Two jets make the vacuum in this pump, and each needs a nozzle between the water manifold and an ejector body. Datum: the manifold's lower face, measuring down the jet's axis in mm. Upward, the manifold has an M18x1.5 thread 10 deep, with an 18 x 1.5 O-ring in a 1.2 recess at its mouth. The ejector body's top is at 9. Inside it come a gland, 19.2 across and 2.8 high, with an O-ring of 2 mm cord, then M18x1.5 for 10, then a chamber 17.6 across; air enters sideways at 29. An 8 mm throat starts at 42. The body must turn through one full turn to aim its air port, stay sealed, and then be locked by a 5 mm thick nut above it. Each nozzle passes 29.5 L/min at 17.4 m/s, from up to 1.1 bar. Two per pump, 10,000 a year.

Flow and speed set the outlet: 492 cm³/s at 17.4 m/s needs 28.3 mm², a 6 mm bore. The bore enters at 12.6 mm, closes in over 10 mm of length and runs almost straight for the last 3 mm. The tip ends 8 mm before the throat. Outside, the nozzle tapers too, which leaves about 3 mm all round for the air at its inlet. A 16 mm neck, 4.8 mm high, carries the ejector body's O-ring. The ring's gland is 2.8 mm high, so the body can move 1 mm either way and stay sealed, more than the ±0.75 mm of one turn. M18 threads above and below the neck take the lock nut and the body. A third screws into the manifold, up to a collar with 24 mm flats for a spanner. The nozzle is injection moulded in PP, with the bore narrowing one way so that a single core pin draws out.

The part in build123d (millimetres):

```python
"""Jet nozzle. Here z runs up from the collar's lower face, which lies 3 mm below the manifold's lower face."""

from build123d import *

JOINT_D = 18
JOINT_L = 9
JOINT_OD = 25
JET_NUT_H = 5
JET_NUT_GAP = 1
NECK_D = 16
GLAND_H = 2.8
NOZZLE_D = 6
NOZZLE_L = 25
EJECTOR_H = 104
COLLAR = 3
NOZZLE_Z = EJECTOR_H + JET_NUT_H + JET_NUT_GAP


def turned(points):
    """A round body from its outline (radius, z), closed along the axis."""
    with BuildPart() as body:
        with BuildSketch(Plane.XZ):
            with BuildLine():
                Polyline((0, points[0][1]), *points, (0, points[-1][1]), close=True)
            make_face()
        revolve(axis=Axis.Z)
    return body.part


def spigot(z, way, d=JOINT_D, length=JOINT_L):
    """Outline of a male thread, from its shoulder at z."""
    return [(d / 2, z), (d / 2, z + way * (length - 0.7)), (d / 2 - 0.7, z + way * length)]


def hexagon(flats, z0, z1, lean=0):
    with BuildPart() as prism:
        with BuildSketch(Plane.XY.offset(z0)):
            RegularPolygon(flats / 2, 6, major_radius=False)
        extrude(amount=z1 - z0, taper=lean)
    return prism.part


NOZZLE_TIP, NECK = EJECTOR_H - NOZZLE_L - NOZZLE_Z, (-JET_NUT_H, -JET_NUT_H - 2 * JET_NUT_GAP - GLAND_H)
NOZZLE_BORE = [(6.3, COLLAR + JOINT_L), (5.6, NECK[1] - JOINT_L + 1), (NOZZLE_D / 2 + 0.05, NOZZLE_TIP + 3), (NOZZLE_D / 2, NOZZLE_TIP)]

with BuildPart() as nozzle:
    add(turned([*spigot(COLLAR, 1)[::-1], (JOINT_D / 2, NECK[0]), *[(NECK_D / 2, z) for z in NECK], *spigot(NECK[1], -1, JOINT_D, JOINT_L - 1), (NOZZLE_D / 2 + 1.2, NOZZLE_TIP)]))
    add(hexagon(JOINT_OD - 1, 0, COLLAR))
    add(turned(NOZZLE_BORE), mode=Mode.SUBTRACT)

result = nozzle.part
```
